- Holds a granulator's hopper open while someone works at the knives below. It must engage by itself and be freed with one hand.
- Datum: its pivot on the hopper's side, a 10 mm shoulder screw with 8 mm between head and pad.
- Stop bar, fixed in the machine: 25 mm round. With the hopper fully open its axis is 62.5 mm below the pivot, 5 degrees to the rear of plumb. The hopper comes down onto it along that line.
- Stop pin on the hopper: 5 mm, 20 mm from the pivot toward the bar and 15.5 to the front of that line.
- Sideways room from the pad to the next wall: 20 mm.
- A balancing spring lifts the open hopper off the bar with about 70 N. Someone may also pull at the hopper without freeing the catch: take 500 N in all.
- Dusty workshop. 150 a year.

No spring is needed if the catch's own weight does the work. It is an L-shaped hook, cut by laser from 6 mm S235, drilled 10.2 for the pivot and zinc-plated. Its arm passes behind the bar and the nose reaches under it. The tail, 105 mm long, points to the rear, so its weight swings the nose in until the front edge rests on the stop pin. Lifting the tail frees the hopper.

The nose has a sloped underside. As the hopper comes down, the bar pushes the catch aside, and it drops in behind. The holding face is 76 mm from the pivot, 1 mm beyond the bar. It touches the bar on the line through the pivot, so a pull on the hopper doesn't turn the catch open.

At the nose's root, 13 x 6 mm, 500 N acts 14 mm away: 7,000 / 169 = 41 N/mm², far below yield.

The part in FreeCAD (millimetres):

```python
"""Hopper catch, as it hangs with the hopper open.

The origin is on the pivot's axis, at the pad's face. y runs toward the stop bar, z to the rear, and -x away from the pad.
"""

import math

import FreeCAD as App
import Part
from FreeCAD import Vector

RIGHT = Vector(1, 0, 0)


def outline(points, x):
    """A face at x through corners (y, z) or (y, z, radius)."""
    corners = [Vector(x, p[0], p[1]) for p in points]
    starts, ends, arcs = [], [], []
    for i, corner in enumerate(corners):
        if len(points[i]) == 2:
            starts.append(corner)
            ends.append(corner)
            arcs.append(None)
            continue
        radius = points[i][2]
        back = (corners[i - 1] - corner).normalize()
        ahead = (corners(i + 1) if callable(corners) else corners[(i + 1) % len(corners)]) - corner
        ahead.normalize()
        half = back.getAngle(ahead) / 2
        reach = radius / math.tan(half)
        start = corner + back * reach
        end = corner + ahead * reach
        middle = corner + (back + ahead).normalize() * (radius / math.sin(half) - radius)
        starts.append(start)
        ends.append(end)
        arcs.append(Part.Arc(start, middle, end).toShape())

    edges = []
    for i, arc in enumerate(arcs):
        edges.append(Part.LineSegment(ends[i - 1], starts[i]).toShape())
        if arc:
            edges.append(arc)
    return Part.Face(Part.Wire(edges))


ROD_PIN = 5
HOPPER_V = 215
STOP_BAR_D = 25
PAWL_V = 165
PAWL_THICK = 6
PAWL_PIVOT = (10, 8)
PAWL_HOLE = 10.2
PAWL_STOP = (20, -15.5)

face, throat, front, hub, tail = HOPPER_V + STOP_BAR_D + 1 - PAWL_V, STOP_BAR_D / 2 + 1.5, PAWL_STOP[1] + ROD_PIN / 2, 13, 105
part = outline([(-hub, front, 12), (28, front, 4), (44, throat, 6), (face, throat, 6), (face, -6), (face + 1.5, -6), (face + 13, 12, 4), (face + 13, 32, 10),
                (7, 32, 10), (7, tail, 9), (-hub, tail, 9)], -1 - PAWL_THICK).extrude(RIGHT * PAWL_THICK)
part = part.cut(Part.makeCylinder(PAWL_HOLE / 2, PAWL_PIVOT[1], Vector(-PAWL_PIVOT[1], 0, 0), RIGHT))

result = part
Part.show(result)
```
